Our toy duck wears a small brimmed hat. Design it to sit on the head's flat top, which is 35 mm across; take that flat as the datum. In its centre the head has an 8 mm hole, 18 mm deep, for a fluted 8 x 30 mm dowel with 1 mm chamfers and 16 flutes, each 0.8 mm wide and 0.4 mm deep. Leave 1 mm for glue at each end of the dowel.

Children under three will lift the toy by the hat, so it must bear 90 N in any direction. Nothing on it may be sharp. The carton leaves 21.7 mm above the flat.

5,000 a year, from a small works that turns wood.

Crown and brim are one beech turning. The hat's hole is 14 mm deep: 30 + 2 - 18. It holds 12 mm of dowel at full width; less the flutes, that is about 150 mm² of glue face, or 450 N at 3 MPa. Pulled sideways at its top, the hat bends the dowel's 7.2 mm core to 50 MPa; beech breaks at about 110. The underside is glued to the flat too, against twisting.

The hat is 20.5 mm high, so 6.5 mm of wood closes the hole. The crown is 32 mm across, with about 10 mm of straight side for the lathe jaws to hold while the underside and the hole are cut. The underside is 31 mm wide and stays within the head's flat. From there it curves up to a brim about 44 mm across. The brim's edge and root are rounded to 1 mm and the crown's top to 1.5 mm.

The model, in FreeCAD:

```python
"""Hat."""

import math

import FreeCAD as App
import Part
from FreeCAD import Vector

HAT_H, CROWN_D, CROWN_EDGE_R = 20.5, 32, 1.5
BRIM_D, BRIM_H, BRIM_RISE, BRIM_EDGE_R = 44.5, 7, 1.5, 1
HAT_BASE_D, BRIM_UNDER_R = 31, 7.5
DOWEL_D = 8
HAT_SEAT = 14  # the hat's hole for the dowel


def fillet_arc(center, radius, start, end):
    """Short arc between two unit directions from the center."""
    middle = (start + end).normalize()
    return Part.Arc(center + start * radius, center + middle * radius, center + end * radius).toShape()


def hat_profile():
    base, brim = Vector(HAT_BASE_D / 2, 0, 0), Vector(BRIM_D / 2, 0, BRIM_H)
    root = Vector(CROWN_D / 2, 0, BRIM_H + BRIM_RISE)
    out, up = Vector(1, 0, 0), Vector(0, 0, 1)

    # the underside of the brim bulges outwards
    chord = brim - base
    inward = Vector(-chord.z, 0, chord.x).normalize()
    under_center = (base + brim) * 0.5 + inward * math.sqrt(BRIM_UNDER_R**2 - (chord.Length / 2) ** 2)

    # the top of the brim slopes up to the crown
    slope = (root - brim).normalize()
    normal = Vector(slope.z, 0, -slope.x)

    # brim edge: touches the underside arc and the slope
    offset = brim - normal * BRIM_EDGE_R - under_center
    along = offset.dot(slope)
    travel = -along - math.sqrt(along**2 - offset.dot(offset) + (BRIM_UNDER_R - BRIM_EDGE_R) ** 2)
    brim_center = under_center + offset + slope * travel
    tip = (brim_center - under_center).normalize()

    # root of the crown: touches the slope and the crown's side
    root_center = root + Vector(
        BRIM_EDGE_R, 0, (BRIM_EDGE_R - BRIM_EDGE_R * normal.x) / normal.z
    )

    crown_center = Vector(CROWN_D / 2 - CROWN_EDGE_R, 0, HAT_H - CROWN_EDGE_R)

    edges = [
        fillet_arc(under_center, BRIM_UNDER_R, (base - under_center).normalize(), tip),
        fillet_arc(brim_center, BRIM_EDGE_R, tip, normal),
        Part.makeLine(brim_center + normal * BRIM_EDGE_R, root_center - normal * BRIM_EDGE_R),
        fillet_arc(root_center, BRIM_EDGE_R, normal * -1, out * -1),
        Part.makeLine(root_center - out * BRIM_EDGE_R, crown_center + out * CROWN_EDGE_R),
        fillet_arc(crown_center, CROWN_EDGE_R, out, up),
        Part.makeLine(crown_center + up * CROWN_EDGE_R, Vector(0, 0, HAT_H)),
        Part.makeLine(Vector(0, 0, HAT_H), Vector(0, 0, 0)),
        Part.makeLine(Vector(0, 0, 0), base),
    ]
    return Part.Face(Part.Wire(edges))


hat = hat_profile().revolve(Vector(0, 0, 0), Vector(0, 0, 1), 360)
hat = hat.cut(Part.makeCylinder(DOWEL_D / 2, HAT_SEAT))

result = hat
Part.show(result)
```
